A light detector is built into a toy-brick shape, 2 x 4 studs. This part closes it from below and holds its circuit board and lead. The datum is the middle of the underside; x runs along the brick.

- The underside must press onto studs 4.8 mm across, at 8 mm pitch.
- The case above is 31.6 x 15.8 mm and begins at z = 3.2 mm. Its walls are 1.2 mm thick and can spring. Each long wall has a window 4.4 mm wide, from z = 4.4 to 6.3 mm.
- The board is 26 x 11 x 1.2 mm, centred at x = -1.4 mm, with its underside at z = 4.5 mm. It has 2.0 mm holes at x = -8.4 and 3.6 mm. Over each hole a post of the case ends at z = 5.7 mm and holds the board down.
- The lead has two 1.4 mm cores and leaves downward at x = -12.6 mm. A stop moulded on it, 3.4 x 6.4 x 0.8 mm, must take its pull. The lead can't be threaded through a hole.
- It closes without screws.
- Six are needed a year.

The lead comes with its stop already moulded on, so it has to be laid in from the side. A notch 3.2 mm wide, open at the end of the base, lets it in. The stop then bridges the notch, with 1.6 mm resting on each side, and the board shuts it in from above.

A spigot rises from z = 3.2 to 4.5 mm. It locates the case with 0.1 mm to spare on each side and is also the board's bed. Two 1.8 mm pegs place the board.

A tab on each long side carries a barb that reaches 0.35 mm into the case's window. The case's thin walls spring over it, and 0.3 mm of room under the barb allows for scatter in the print.

Below, a 2 mm deep skirt and three tubes grip the studs. They are drawn only 0.03 mm tight, and printed PA12 scatters by 0.1 to 0.2 mm, so the grip isn't sure as drawn. Print one base first, try it on studs and correct SQUEEZE to suit before the rest are made. The base is printed flat in PA12, with seats and pegs upright.

The part in FreeCAD (millimetres):

```python
"""Detector base."""

import math
import FreeCAD as App
import Part
from FreeCAD import Vector

PITCH = 8
PLATE = 3.2
GAP = 0.1  # each side of a brick stands back from the grid
STUD_D = 4.8
STUD_ROOM = 2  # straight depth of whatever grips a stud
SQUEEZE = 0.03  # grip on the studs
PLAY = 0.2  # where a piece only locates another
DRAFT = 0.6
WALL = 1.2  # of all small cases
PEG_D = 2
LEAD_D = 1.4
THIN_BOARD = 1.2
DETECTOR_HALF = (2 * PITCH - 2 * GAP, PITCH - GAP)
TAB_W = 4
TAB_Z = (PLATE + 1.5, PLATE + 2.9)
TAB_BARB = 0.35
DETECTOR_LEAD_X = -12.6
STOP_X = (-14.3, -10.9)
STOP_Y = 3.2
DETECTOR_BOARD_AT = (-1.4, 0, PLATE + 1.3)
DETECTOR_POSTS = [(-7, 0), (5, 0)]


def rectangle(x, y, z):
    return Part.makePolygon([Vector(-x, -y, z), Vector(x, -y, z), Vector(x, y, z), Vector(-x, y, z), Vector(-x, -y, z)])


def block(x0, x1, y0, y1, start, end, radius=0):
    box = Part.makeBox(x1 - x0, y1 - y0, end - start, Vector(x0, y0, start))
    if radius:
        upright = [e for e in box.Edges if e.BoundBox.ZLength > (end - start) / 2]
        box = box.makeFillet(radius, upright)
    return box


def pegs(points, d, start, end, tip=0):
    """Round pegs or holes from start to end, with a chamfer at the tip."""
    pieces = []
    for x, y in points:
        peg = Part.makeCylinder(d / 2, end - tip - start, Vector(x, y, start))
        if tip:
            peg = peg.fuse(Part.makeCone(d / 2, d / 2 - tip, tip, Vector(x, y, end - tip)))
        pieces.append(peg)
    return pieces


def grid(along, across, x=0, y=0):
    return [(x + (i - (along - 1) / 2) * PITCH, y + (j - (across - 1) / 2) * PITCH) for i in range(along) for j in range(across)]


DETECTOR_PEGS = [(x + DETECTOR_BOARD_AT[0], y) for x, y in DETECTOR_POSTS]


def make_detector_base():
    (x, y), board_z = DETECTOR_HALF, DETECTOR_BOARD_AT[2]
    skirt = (PITCH - STUD_D + SQUEEZE) / 2 - GAP
    inset = PLATE * math.tan(math.radians(DRAFT))
    base = Part.makeLoft([rectangle(x - inset, y - inset, 0), rectangle(x, y, PLATE)], True, True)
    base = base.cut(block(skirt - x - GAP, x + GAP - skirt, skirt - y, y - skirt, 0, STUD_ROOM))
    base = base.fuse(pegs(grid(3, 1), PITCH * math.sqrt(2) - STUD_D + SQUEEZE, 0, STUD_ROOM))
    base = base.cut(pegs(grid(3, 1), STUD_D - 0.2, 0, STUD_ROOM))

    rim_x, rim_y = x - WALL - PLAY / 2, y - WALL - PLAY / 2
    rim = block(-rim_x, rim_x, -rim_y, rim_y, PLATE, board_z)  # spigot for the case, and the board's bed
    rim = rim.cut(block(WALL - rim_x, rim_x - WALL, 1.6 - rim_y, rim_y - 1.6, PLATE, board_z))
    rim = rim.cut(block(-x, STOP_X[1], -STOP_Y - PLAY / 2, STOP_Y + PLAY / 2, PLATE, board_z))  # the stop lies in a gap of the spigot

    low, high = TAB_Z
    tab = [(rim_y - 1, board_z), (rim_y, board_z), (rim_y, low), (y - WALL + TAB_BARB, low), (y - WALL + TAB_BARB, low + 0.3), (rim_y, high), (rim_y - 1, high)]
    tabs = []
    for way in (-1, 1):
        points = [Vector(-TAB_W / 2, way * at, z) for at, z in tab]
        tabs.append(Part.Face(Part.makePolygon(points + points[:1])).extrude(Vector(TAB_W, 0, 0)))

    posts = pegs(DETECTOR_PEGS, PEG_D - PLAY, PLATE, board_z + THIN_BOARD - 0.1, tip=0.2)
    base = base.fuse([rim] + tabs + posts)
    base = base.cut(block(-x - 1, DETECTOR_LEAD_X + LEAD_D / 2 + PLAY, -LEAD_D - PLAY, LEAD_D + PLAY, 0, PLATE, radius=0.6))  # the lead is laid into this notch from the end
    return base.removeSplitter()


result = make_detector_base()
Part.show(result)
```
